- Left outer skin of an outdoor car charger's welded body. Datum: x from the cabinet's rear face, z from the ground.
- It stands on the floor at z = 121 and ends under the roof at z = 2110. The back panel meets it at x = 0. The front corner panel meets it at x = 360 with a flange 25 deep.
- A door 335 wide and 1404 high closes flush in it, from x = 0, centred at z = 1110, with 3 of gap.
- A cable recess opens through it, 248 wide about x = 180, from the floor to z = 366.
- Outside hangs a cable retractor on four M5 screws (x = 165 and 195, z = 2004 and 2056). Its rope pulls down with up to 149 N, 78 from the wall.
- The retractor's hood has two 4.2 mm screws at x = 135 and 225, z = 1870. A lead's grommet needs a 10 mm hole at x = 250, z = 2030.
- Rain, road salt, -25 to 45 °C.
- 800 a year.

The door and the cable recess take away most of this wall. What remains is a broad field at the top, a bridge 39 high between the two openings, two legs 56 wide beside the recess, and a strip only 22 wide in front of the door. That strip is 1410 long and would flap as flat sheet, so I bend a 25 mm return along the front edge. It makes the strip an angle and gives the corner panel its weld flange.

The rope's pull is 149 N × 78 mm = 11.6 N m. Over screw rows 52 apart, that is about 110 N in each upper screw, which 2 mm steel carries easily.

At 800 a year I laser cut the outline, both openings and all holes in one go, and make the single bend on a brake. The M5 holes are 5.5 and the hood's are 4.5, for play. DC01 folds and welds well. I take it electro-galvanised, because on bare steel road salt creeps under the powder from the first scratch. Welding burns the zinc off, so the seams get a zinc-rich primer; powder coating follows after welding, so that the seams are covered too.

CAD program (build123d, mm):

```python
"""Side wall left."""

from functools import cache
from math import cos, radians, sin, tan
from build123d import *

Z = Vector(0, 0, 1)
BOTH = (-1, 1)  # left, right
CLEAR = {3: 3.4, 4: 4.5, 5: 5.5, 6: 6.6, 8: 9, 10: 11, 12: 13.5}  # clearance holes
T = 2  # sheet of body and doors; all bends have an inside radius of one thickness
HALF = 400
HEIGHT = 2135
CREST = 270
ROOF_ANGLE = 10
EAVE = HEIGHT - (HALF - CREST) * tan(radians(ROOF_ANGLE))
SEAM_X = 360  # between side wall and cheek
SIDE_X = SEAM_X / 2  # middle of hood and cable pocket
RETURN = 25
POCKET_HALF = 126
POCKET_TOP = 368
PLINTH_H = 118
FLOOR_T = 3
FLOOR_Z = PLINTH_H + FLOOR_T
VENT_Z = 1110
VENT_W = 335
VENT_H = 1404
GAP = 3
JAMB_Y = HALF - RETURN
LIGHT_LEAD = 70
GROMMET_HOLE = 10
HOOD_SCREWS = [(s * 45, 1870) for s in BOTH]
DRUM_Z = 2030
BRACKET_SCREWS = [(a * 15, DRUM_Z + b * 26) for a in BOTH for b in BOTH]


def plan(z=0):
    """Sketch plane (x, y), facing up."""
    return Plane.XY.offset(z)


def side(y=0):
    """Sketch plane (x, z), facing -y."""
    return Plane.XZ.offset(-y)


def about(centre, points):
    return [(centre[0] + u, centre[1] + v) for u, v in points]


def outline(on, points):
    """A face through corners (u, v) or (u, v, radius)."""
    with BuildSketch(on) as sketch:
        Polygon(*[p[:2] for p in points], align=None)
        for u, v, radius in (p for p in points if len(p) > 2):
            fillet(sketch.vertices().sort_by_distance((u, v, 0))[0], radius)
    return sketch.sketch


def oblong(on, w, h, r=0, at=((0, 0),)):
    with BuildSketch(on) as sketch:
        with Locations(*at):
            if 2 * r == w == h:
                Circle(w / 2)
            elif 2 * r >= min(w, h):
                SlotOverall(max(w, h), min(w, h), rotation=90 * (h > w))
            elif r:
                RectangleRounded(w, h, r)
            else:
                Rectangle(w, h)
    return sketch.sketch


def circles(on, d, at=((0, 0),)):
    with BuildSketch(on) as sketch:
        with Locations(*at):
            Circle(d / 2)
    return sketch.sketch


def prism(on, points, length, mode=Mode.ADD):
    extrude(outline(on, points), length, dir=on.z_dir, mode=mode)


def fold(on, points, t, length, r=None):
    """A folded sheet: one face runs through the points, the metal lies to their left."""
    r, line = r or t, [Vector(p) for p in points]
    normals = [Z.cross(b - a).normalized() for a, b in zip(line, line[1:])]
    near, far = [], []
    for p, before, after in zip(line, normals[:1] + normals, normals + normals[-1:]):
        q, turn = p + (before + after) * t / (1 + before.dot(after)), before.cross(after).Z
        radii = ((), ()) if abs(turn) < 1e-9 else ((r + t,), (r,)) if turn > 0 else ((r,), (r + t,))
        near.append((p.X, p.Y, *radii[0]))
        far.append((q.X, q.Y, *radii[1]))
    prism(on, near + far[::-1], length)


def holes(on, d, depth, at=((0, 0),)):
    extrude(circles(on, d, at), depth, mode=Mode.SUBTRACT)


def windows(on, w, h, depth, r=0, at=((0, 0),)):
    extrude(oblong(on, w, h, r, at), depth, mode=Mode.SUBTRACT)


ROOF_UP = Vector(0, sin(radians(ROOF_ANGLE)), cos(radians(ROOF_ANGLE)))


@cache
def make_right_wall():
    with BuildPart() as part:
        fold(plan(FLOOR_Z), [(SEAM_X, JAMB_Y), (SEAM_X, HALF), (0, HALF)], T, EAVE - T * ROOF_UP.Z - FLOOR_Z)
        windows(side(HALF), 2 * (VENT_W + GAP), VENT_H + 2 * GAP, T, GAP, [(0, VENT_Z)])
        windows(side(HALF), 2 * (POCKET_HALF - T), 2 * (POCKET_TOP - T), T, at=[(SIDE_X, 0)])
        holes(side(HALF), CLEAR[5], T, about((SIDE_X, 0), BRACKET_SCREWS))
        holes(side(HALF), CLEAR[4], T, about((SIDE_X, 0), HOOD_SCREWS))
        holes(side(HALF), GROMMET_HOLE, T, [(SIDE_X + LIGHT_LEAD, DRUM_Z)])
    return part.part


piece = make_right_wall()

with BuildPart() as part:
    add(piece)
    mirror(about=Plane.XZ, mode=Mode.REPLACE)

result = part.part
```
